This is the needle that pierces the stopper of each blood tube and carries the blood into it. Take its butt as z = 0, point upward.

It must be 20 gauge to ISO 9626. It is bonded in a plastic seat up to z = 10; the seat's lowest 2 mm taper from 0.88 to 0.915 mm, and the rest is 1.0 mm or wider. The butt rests on a shoulder round a 0.7 mm hole.

A soft closed dome covers the point. Its inner end is at z = 24.7, in a 1.3 mm bore, and the point must stay 0.5 mm clear of it. When a tube is seated, the far side of its 4 mm septum is at z = 17.2, and a tube that backs off by 4 mm must still fill. Expect 15 N of push and 54 N of pull. It touches blood, once. We need 20 million a year.

Stock 20 gauge tube in stainless steel 304, 0.9 mm outside with a 0.15 mm wall, leaves a 0.6 mm bore and needs only cutting, grinding and electropolishing. The butt stays square, to sit on the shoulder.

The tip reaches z = 24.1, about 0.6 mm short of the dome. A main bevel of 18° opens the bore down to about z = 21.9. That is 4.7 mm beyond the seated septum, so a tube can back off 4 mm and still fill. Two side facets at 26°, rolled 40° each way, give the bevel a cutting point; all three are flat, so a wheel can grind them on rows of tubes.

The free length above the seat is 14.1 mm. It buckles at π²EI/4L² = 9.87 × 193,000 × 0.0258 / (4 × 14.1²), about 60 N, four times the push.

CAD program (build123d, mm):

```python
"""Cannula."""

from math import cos, radians, sin
from build123d import *

CANNULA_D, CANNULA_WALL, CANNULA_LEN = 0.9, 0.15, 24  # ISO 9626 20G
BEVEL, FACET, FACET_ROLL = 18, 26, 40  # short lancet point


def point_planes():
    """The main bevel and the two side facets, each with its normal out of the steel."""
    tip = (0, (CANNULA_D - CANNULA_WALL) / 2, CANNULA_LEN)
    planes = []
    for slope, roll in (BEVEL, 0), (FACET, FACET_ROLL), (FACET, -FACET_ROLL):
        s, r = radians(slope), radians(roll)
        planes.append(Plane(tip, z_dir=(cos(s) * sin(r), -cos(s) * cos(r), sin(s))))
    return planes


with BuildPart() as cannula:
    with BuildSketch():
        Circle(CANNULA_D / 2)
        Circle(CANNULA_D / 2 - CANNULA_WALL, mode=Mode.SUBTRACT)
    extrude(amount=CANNULA_LEN + CANNULA_D)
    for plane in point_planes():
        split(bisect_by=plane, keep=Keep.BOTTOM)

result = cannula.part
```
